Waste from a litter machine drops into this container, which hangs under the base and pulls out to the front. Take z from the floor and y to the back from the machine's middle. Waste falls through an opening 168 by 174 mm, centred at y 0. The base's underside is at z 135. Two rails leave a slot from z 131.8 to 135; they stand 228 mm apart, with lips that reach in to 209 mm, and run from y −116 to 116. A stop waits at y 152. A sensor in the base looks for a ring magnet, 12 by 4 by 3 mm, at x −54.5, y −181, just under the rim. A deodoriser cage of about 60 by 30 mm needs a place in front. The container must hold at least 4 litres, about 4 kg, without touching the floor, and rinse clean. 50,000 a year.

The rails hold the container by its rim, so the rim comes first: 226 mm wide and 2.2 mm thick, which leaves 1 mm of play in the slot's height and at each side.

Under the opening hangs a deep well, 206 mm wide at the top, with its floor at z 21. A shallower one behind it, with its floor at z 77, uses the room toward the stop. Together they hold about 5 litres to the brim.

PP suits wet waste and rinsing. The deep well's walls slope by 2° to almost 5°, and its floor has a 27 mm round, so the piece leaves the mould easily and clumps find no corner.

At the front the rim bows forward and turns down into an 11 mm skirt, which is the grip. A small well in the rim takes the deodoriser cage. The magnet sits in a cup beside it, on a post with a screw hole.

The part in build123d (millimetres):

```python
"""Bin."""

import math
from build123d import *

def tand(angle):
    return math.tan(math.radians(angle))


DRAFT = 0.6
FAR = 700
BOSS = {2.2: 5, 2.9: 6.4, 3.9: 8.4}
PILOT = {2.2: 1.75, 2.9: 2.3, 3.9: 3.1}
FLOOR_Z = 135
REED_SIZE = (23, 7, 6.5)
BIN_REED = (-62, -174)
BIN_WALL, BIN_PLAY = 2.2, 1
BIN_TOP = FLOOR_Z - BIN_PLAY
BIN_FLOOR, BIN_STEP, BIN_CORNER = 21, 77, 30
BIN_WELLS = (((BIN_FLOOR, 94, -149, 62), (BIN_TOP, 103, -156, 66), 27), ((BIN_STEP, 97.6, -20, 138), (BIN_TOP, 102.2, -24, 142), 8))
BIN_RIM_X, BIN_RIM_FRONT, BIN_RIM_SIDE, BIN_RIM_REAR, BIN_SKIRT = 113, -221, -183, 152, 11
BIN_MAGNET = (BIN_REED[0] + 7.5, BIN_REED[1] - REED_SIZE[1])  # under one end of its reed, where the field runs along it
RING_MAGNET, RING_SINK = (4, 12, 3), 5.7
SCENT_Y, SCENT_SIZE, SCENT_DEEP = -186, (62, 32), 14.5  # deodoriser well
RAIL_HALF = 116
BIN_POST = Pos(*BIN_MAGNET, BIN_TOP - RING_SINK)


def stud(d, h, draft=DRAFT):
    """A drafted round, d across at z = 0, that narrows toward h (downward if h is negative)."""
    return Solid.make_cone(d / 2, d / 2 - abs(h) * tand(draft), abs(h), Plane.XY if h > 0 else Plane((0, 0, 0), z_dir=(0, 0, -1)))


def slab(w, l, h, corner=0, draft=DRAFT):
    """A drafted block, w by l at z = 0, that narrows toward h."""
    if not corner:
        return prism(oblong((w, l)), h, draft)
    lean = abs(h) * tand(draft)
    with BuildPart() as block:
        for z, less in ((0, 0), (h, lean)):
            with BuildSketch(Plane.XY.offset(z)):
                RectangleRounded(w - 2 * less, l - 2 * less, corner - less)
        loft(ruled=True)
    return block.part


def oblong(size):
    return [(s * size[0] / 2, t * size[1] / 2) for s, t in ((-1, -1), (1, -1), (1, 1), (-1, 1))]


def prism(points, h, draft=DRAFT):
    """A drafted prism on a counter-clockwise polygon at z = 0, that narrows toward h."""
    corners, lean, far = [Vector(*p) for p in points], abs(h) * tand(draft), []
    for before, here, after in zip(corners[-1:] + corners, corners, corners[1:] + corners[:1]):
        a, b = (Vector(0, 0, 1).cross(way).normalized() for way in (here - before, after - here))
        far.append(here + (a + b) * (lean / (1 + a.dot(b))) + Vector(0, 0, h))
    return Solid.make_loft([Wire.make_polygon(corners), Wire.make_polygon(far)], ruled=True)


def span(x=(-FAR, FAR), y=(-FAR, FAR), z=(-FAR, FAR)):
    """A box between limits."""
    x, y, z = sorted(x), sorted(y), sorted(z)
    return Solid.make_box(x[1] - x[0], y[1] - y[0], z[1] - z[0], Plane((x[0], y[0], z[0])))


def tub(off=0):
    """The bin's body, or with off the room inside it."""
    with BuildPart() as body:
        for *rows, floor_round in BIN_WELLS:
            with BuildPart() as well:
                for z, half, front, rear in rows:
                    with BuildSketch(Plane.XY.offset(z + off)):
                        with Locations((0, (front + rear) / 2)):
                            RectangleRounded(2 * (half - off), rear - front - 2 * off, BIN_CORNER - off)
                loft(ruled=True)
                fillet(well.faces().sort_by(Axis.Z)[0].edges(), floor_round - off)
    return body.part


def bin_rim(off, z):
    """The rim's outline, bowed at the front."""
    x, y = BIN_RIM_X + off, BIN_RIM_SIDE - off
    with BuildSketch(Plane.XY.offset(z)) as outline:
        with BuildLine():
            ThreePointArc((-x, y), (0, BIN_RIM_FRONT - off), (x, y))
            Polyline((x, y), (x, BIN_RIM_REAR + off), (-x, BIN_RIM_REAR + off), (-x, y))
        make_face()
        fillet(outline.vertices(), 26 + off)
    return outline.sketch


def scent_well(off=0):
    return Pos(0, SCENT_Y, BIN_TOP) * slab(SCENT_SIZE[0] + 2 * off, SCENT_SIZE[1] + 2 * off, -SCENT_DEEP + BIN_WALL - off, 8 + off, 3)


under = BIN_TOP - BIN_WALL
with BuildPart() as skirt:  # the grip
    loft([bin_rim(0, under), bin_rim(-0.2, BIN_TOP - BIN_SKIRT)], ruled=True)
    loft([bin_rim(-BIN_WALL - 0.2, under), bin_rim(-BIN_WALL, BIN_TOP - BIN_SKIRT)], ruled=True, mode=Mode.SUBTRACT)
    add(Pos(0, -RAIL_HALF - 30, under) * Rot(3, 0, 0) * span(y=(0, FAR)), mode=Mode.SUBTRACT)
with BuildPart() as bin_:
    add(tub())
    loft([bin_rim(0, under), bin_rim(-0.1, BIN_TOP)], ruled=True)
    add(skirt.part)
    add(scent_well(BIN_WALL))
    add(scent_well(), mode=Mode.SUBTRACT)
    add(tub(BIN_WALL), mode=Mode.SUBTRACT)
    with Locations((*BIN_MAGNET, under)):  # a cup for the bin sensor's magnet
        add(stud(RING_MAGNET[1] + 4.6, -RING_SINK))
    with Locations(BIN_POST):
        add(stud(BOSS[2.9], -8.8))
        add([stud(RING_MAGNET[1] + 0.5, RING_SINK, -DRAFT), stud(PILOT[2.9], -7.3)], mode=Mode.SUBTRACT)

result = bin_.part
```
